Wire is wound tightly round eight stator poles, and at the front end of the stack this part keeps it off the steel edges and in place. Heights count from the stack's end face, radii from the motor's axis.

The poles are 5 mm wide, 45° apart, with shoe backs at 19.4 mm and slot floors at 25.2 mm. Film liners 0.25 mm thick cover the slot walls and stand 1.5 mm proud. Each coil lays seven 0.7 mm wires side by side at 0.75 mm pitch and reaches 5.75 mm from its pole's middle. An aluminium bell surrounds the coil ends with an octagonal recess, 26.4 mm to its flats at the mouth, with 2° draft, and 8.5 mm deep, round a hub up to 36.8 mm across. The winding runs at 120 °C. Annual need: 50,000.

I mould all eight poles' insulation as one ring in PA6-GF30, which stays stiff under wire tension at 120 °C.

Over each pole is a nearly half-round saddle of 2.75 mm radius, half the width of the pole with its liners, so the wire never touches a steel edge. A 4.7 mm foot fits between the liners' ends. The saddle starts 1.8 mm up, clear of the film, and is cored out to 1.4 mm walls.

An outer wall and an inner guard, both 1 mm thick and reaching 7.5 mm above the stack, stand 5.3 mm apart. Seven wires need 5.25 mm. The wall's outside, at 25.95 mm, still clears the drafted recess by about 0.2 mm at its top, and the guard clears the hub.

The coil sets the height of wall and guard. The saddle's top is at 4.0 mm and the coil adds 3.0 mm, so the wire reaches 7.0 mm, 0.5 mm below their tops. If they were only 5.4 mm high, the wire would stand 1.6 mm above them, and at the crown nothing would stop the outer two of its four layers from slipping toward the hub or the bell. At 7.5 mm they still end 1.0 mm short of the recess's floor.

Eight tongues reach 6 mm into the slots and centre the ring before winding. They have 0.15 mm of play and don't grip, so the winding fixture must keep the ring on the stack until the first coils do. Each is bent round the slot's outer corner, 1.8 mm from the coil. Draft of 0.5° and 0.3 mm chamfers ease them in.

The part in CadQuery (millimetres):

```python
"""Winding insulator."""

import math
import cadquery as cq

RECESS_R = 2
POLES = 8
POLE_STEP = 360 / POLES
POLE_W = 5
SHOE_A = 19.4  # centre to the back of a pole shoe
YOKE_A = 25.2  # centre to the floor of a slot
SLOT_R = 0.5
LINER_T = 0.25
LINER_LAP = 1.5  # it stands out of the stack at both ends, and into the insulators
LINER_PLAY = 0.15  # to the insulators' feet and tongues
INSULATOR_WALL = 1
INSULATOR_H = 7.5  # wall and guard stand 0.5 above the coil's crown
INSULATOR_DRAFT = 0.5
INSULATOR_EDGE = 0.3  # lead-in of feet and tongues
FOOT_H = LINER_LAP + 0.3  # clears the liners on a stack that is a sheet short
WALL_A = YOKE_A - LINER_T  # the coil lies between the insulator's wall and guard
GUARD_A = SHOE_A + LINER_T
SADDLE_W = POLE_W + 2 * LINER_T  # it covers the liners' ends
SADDLE_H = 1.25  # it is half round, about this height
GUARD_W = 12.6
TONGUE_L = 6
TONGUE_W = 5.5
TONGUE_T = 1.1


def tan(degrees):
    return math.tan(math.radians(degrees))


def polar(radius, degrees):
    return radius * math.cos(math.radians(degrees)), radius * math.sin(math.radians(degrees))


def turned(point, degrees):
    """A point of the x-y plane, turned about the shaft."""
    c, s = polar(1, degrees)
    return point[0] * c - point[1] * s, point[0] * s + point[1] * c


def polygon(points):
    """A closed outline at the top of the feet."""
    return cq.Wire.makePolygon([cq.Vector(x, y, FOOT_H) for x, y in points], close=True)


def octagon(to_flats, corner_r):
    radius = to_flats / math.cos(math.radians(POLE_STEP / 2))
    outline = polygon([polar(radius, (k + 0.5) * POLE_STEP) for k in range(POLES)])
    return outline.fillet2D(corner_r, outline.Vertices())


def saddle(start, length, inset=0):
    radius = SADDLE_W / 2 - inset
    half_w = math.sqrt(radius**2 - (FOOT_H - SADDLE_H) ** 2)
    return (
        cq.Workplane("YZ", origin=(start, 0, 0))
        .moveTo(-half_w, FOOT_H)
        .threePointArc((0, SADDLE_H + radius), (half_w, FOOT_H))
        .close()
        .extrude(length)
    )


def saddle_hollows():
    """What is cored out of the saddles, from inside their feet."""
    hollow = saddle(GUARD_A, WALL_A - GUARD_A, INSULATOR_WALL + LINER_T + LINER_PLAY)
    return [hollow.rotate((0, 0, 0), (0, 0, 1), k * POLE_STEP) for k in range(POLES)]


def insulator_pole():
    """What an insulator has for the pole on +x and the slot after it: a foot between the liners' ends, a saddle over them, a guard and a tongue."""
    inner, outer, foot_w = GUARD_A - INSULATOR_WALL, WALL_A + INSULATOR_WALL, POLE_W - 2 * LINER_PLAY
    back = WALL_A - LINER_PLAY
    front, apex = back - TONGUE_T, (back, back * tan(POLE_STEP / 2))
    edge = apex[1] - TONGUE_W / 2
    outline = polygon([
        (back, edge),
        apex,
        turned((back, -edge), POLE_STEP),
        turned((front, -edge), POLE_STEP),
        (front, front * tan(POLE_STEP / 2)),
        (front, edge),
    ])
    corner = cq.Workplane(obj=outline).vertices(cq.selectors.NearestToPointSelector((*apex, FOOT_H)))
    outline = outline.fillet2D(SLOT_R, corner.vals())

    tongue_h = FOOT_H + TONGUE_L
    tip = outline.offset2D(-tongue_h * tan(INSULATOR_DRAFT), "intersection")[0]
    tip = tip.translate(cq.Vector(0, 0, -tongue_h))
    pad = cq.Workplane("XY").add(outline).toPending().extrude(INSULATOR_WALL)  # the pad that it hangs from
    tongue = (
        cq.Workplane(obj=cq.Solid.makeLoft([outline, tip]))
        .faces("<Z")
        .edges()
        .chamfer(INSULATOR_EDGE)
        .union(pad)
        .union(pad.translate((*polar(INSULATOR_WALL / 2, POLE_STEP / 2), 0)))
    )

    foot = cq.Workplane("XY", origin=((inner + outer) / 2, 0, 0))
    guard = (
        cq.Workplane("XY", origin=(inner + INSULATOR_WALL / 2, 0, FOOT_H))
        .rect(INSULATOR_WALL, GUARD_W)
        .extrude(INSULATOR_H - FOOT_H, taper=INSULATOR_DRAFT)
    )
    pole = (
        foot.box(outer - inner, foot_w, FOOT_H, centered=(True, True, False))
        .edges("|X and <Z")
        .chamfer(INSULATOR_EDGE)
        .cut(foot.box(WALL_A - GUARD_A, foot_w - 2 * INSULATOR_WALL, FOOT_H, centered=(True, True, False)))
        .union(saddle(inner + INSULATOR_WALL / 2, outer - inner - INSULATOR_WALL))
        .union(guard)
    )
    return [pole, tongue]


wall_h = INSULATOR_H

insulator = (
    cq.Workplane("XY")
    .add(octagon(WALL_A + INSULATOR_WALL, RECESS_R))
    .toPending()
    .extrude(wall_h - FOOT_H, taper=INSULATOR_DRAFT)
)
insulator = insulator.cut(
    cq.Workplane("XY")
    .add(octagon(WALL_A, SLOT_R))
    .toPending()
    .extrude(wall_h - FOOT_H, taper=-INSULATOR_DRAFT)
)
pole_parts = insulator_pole()
for k in range(POLES):
    for part in pole_parts:
        insulator = insulator.union(part.rotate((0, 0, 0), (0, 0, 1), k * POLE_STEP))
for hollow in saddle_hollows():
    insulator = insulator.cut(hollow)

result = insulator
```
